A robot backs onto a charging dock. This part holds its two live contacts and an infrared receiver in the metal plate at its tail.

Datum: centre of the plate's window, on the outer face.
- Plate: 3 mm thick. Its window is 96 × 34 with round ends, and it has clearance holes for M4 screws at x ±55.
- Contacts: 24 diameter, 14 long, at x ±30, standing 3 proud of the plate. Each has an M5 stud at the back for nut and cable lug.
- Receiver: M12 body through the middle, with a nut behind.
- The dock's fingers push each contact with 20 N at 29.4 V and 8 A.
- The tail is wiped with wet cloths; no ledge should hold dirt.
- Behind the plate there is room 150 wide and 48 high.

Live contacts in a metal plate call for an insulator that holds a thread and machines cleanly. Acetal does, and at 150 a year it is routed from plate in one set-up.

- A 128 × 42 flange, 12 thick, lies behind the plate and takes two M4 threads right through. The screws come from outside.
- A 3 mm nose fills the window flush, with 0.3 mm of play all round, so there is no ledge.
- The contacts sit in 24.4 mm pockets, 11 deep, which leaves them 3 mm proud. The 4 mm floor takes the fingers' push, and each stud passes it through a 5.5 mm hole.
- The receiver's 12.3 mm hole lies between the pockets, with 11.6 mm of acetal on either side.
- At the window's edge, at least 4.5 mm of acetal separates a contact's pocket from the nose's outside.

CAD program (CadQuery, mm):

```python
"""Contact block. Lies behind the plate; its nose fills the window flush.

z runs outward from the flange's rear face; the brief's datum lies at z = 15.
"""

import cadquery as cq

SIDES = (1, -1)
MIDDLE = [(0, 0)]


def pairs(*points):
    """Each point, and its mirror image across x = 0."""
    return [(side * x, y) for x, y in points for side in SIDES]


CLEAR = {3: 3.4, 4: 4.5, 5: 5.5, 6: 6.6, 8: 9}
CONTACTS = pairs((30, 0))
CONTACT_D = 24
CONTACT_SEAT = 4
CONTACT_BLOCK, CONTACT_BLOCK_T, CONTACT_WINDOW, CONTACT_PLAY = (128, 42), 15, (96, 34), 0.3
CONTACT_SCREWS = pairs((55, 0))
DOCK_EYE_HOLE = 12.3
CONTACT_POCKET = CONTACT_D + 0.4
HATCH_T = 3

CONTACT_FLANGE = CONTACT_BLOCK_T - HATCH_T
CONTACT_NOSE = [size - 2 * CONTACT_PLAY for size in CONTACT_WINDOW]

flange = cq.Workplane("XY").slot2D(*CONTACT_BLOCK).extrude(CONTACT_FLANGE)
nose = cq.Workplane("XY").slot2D(*CONTACT_NOSE).extrude(CONTACT_BLOCK_T)

result = (
    flange.union(nose)
    .faces(">Z")
    .workplane(origin=(0, 0, 0))
    .pushPoints(CONTACTS)
    .cboreHole(CLEAR[5], CONTACT_POCKET, CONTACT_BLOCK_T - CONTACT_SEAT)
    .pushPoints(MIDDLE)
    .hole(DOCK_EYE_HOLE)
    .pushPoints(CONTACT_SCREWS)
    .hole(4)
)
```
